A palletizing robot lifts each sack with a lever arm that has a fork at either end. This part is the beam between the forks. The first fork carries two pins, and distances run along the arm from the one nearer the beam, the near pin; the far pin, in the other fork, is at 1,100 mm.

- The fork plates lie flat on the beam's sides. Their inner faces are 127 mm apart.
- Other links swing inside the forks, so the beam, with whatever closes its ends, must stay between 195 and 920 mm.
- A parallel arm folds close to it: at most 100 mm deep.
- Load at the far pin, at each of 500 sacks an hour: 2.2 kN square to the arm, in the plane of lifting, and a pull of up to 23 kN along it.
- Each swing of the robot adds 0.9 kN m of sideways bending and 0.5 kN m of torsion.
- 60 a year.

Bending in two planes with torsion calls for a closed section. Its width is settled by the forks at 127 mm. I take 88.9 mm of depth and a 6.35 mm wall, in S355. Rectangular tube is not stocked in that size; the nearest, 127 x 76.2 mm, would raise the lifting stress by 23%. So the tube is welded from four strips of 6.35 mm plate, in bevelled joints along its corners, which are dressed to the 8 mm radius as drawn. It is then sawn square to 712.3 mm. That leaves room for a plate to close each end.

At its root, 201 mm from the near pin, the lifting load bends it by 2.2 x 0.9 = 2.0 kN m. With a section modulus of about 70,000 mm³ this gives 28 MPa. The pull adds 23,000 / 2,530 = 9 MPa, the swing 10 MPa sideways, and torsion 4 MPa of shear.

The steel could carry far more, but the fork plates are welded to the tube, and welds see millions of cycles. The low stress is for them. The tube itself gets no holes, since each would be another place for a crack to start.

CAD program (CadQuery, mm):

```python
"""Rear arm box. x runs along the arm from the box's own end, 201.35 mm from the near pin; y is its depth and z its width."""

import cadquery as cq

T6 = 6.35
LONG = 1100
ARM_WIDE = 127
REAR_DEEP = 88.9
BOX_CORNER = 8
REAR_BOX_FROM = 180
REAR_BOX_FOOT = 195  # from the near pin, clear of the link on its stop
REAR_WALL = T6


def arm_box(deep, wall, long):
    outer = cq.Workplane("YZ").rect(deep, ARM_WIDE).extrude(long).edges("|X").fillet(BOX_CORNER)
    inner = (
        cq.Workplane("YZ")
        .rect(deep - 2 * wall, ARM_WIDE - 2 * wall)
        .extrude(long)
        .edges("|X")
        .fillet(BOX_CORNER - wall)
    )
    return outer.cut(inner)


REAR_BOX = LONG - REAR_BOX_FOOT - REAR_BOX_FROM - 2 * T6


def make_rear_arm_box():
    return arm_box(REAR_DEEP, REAR_WALL, REAR_BOX)


result = make_rear_arm_box()
```
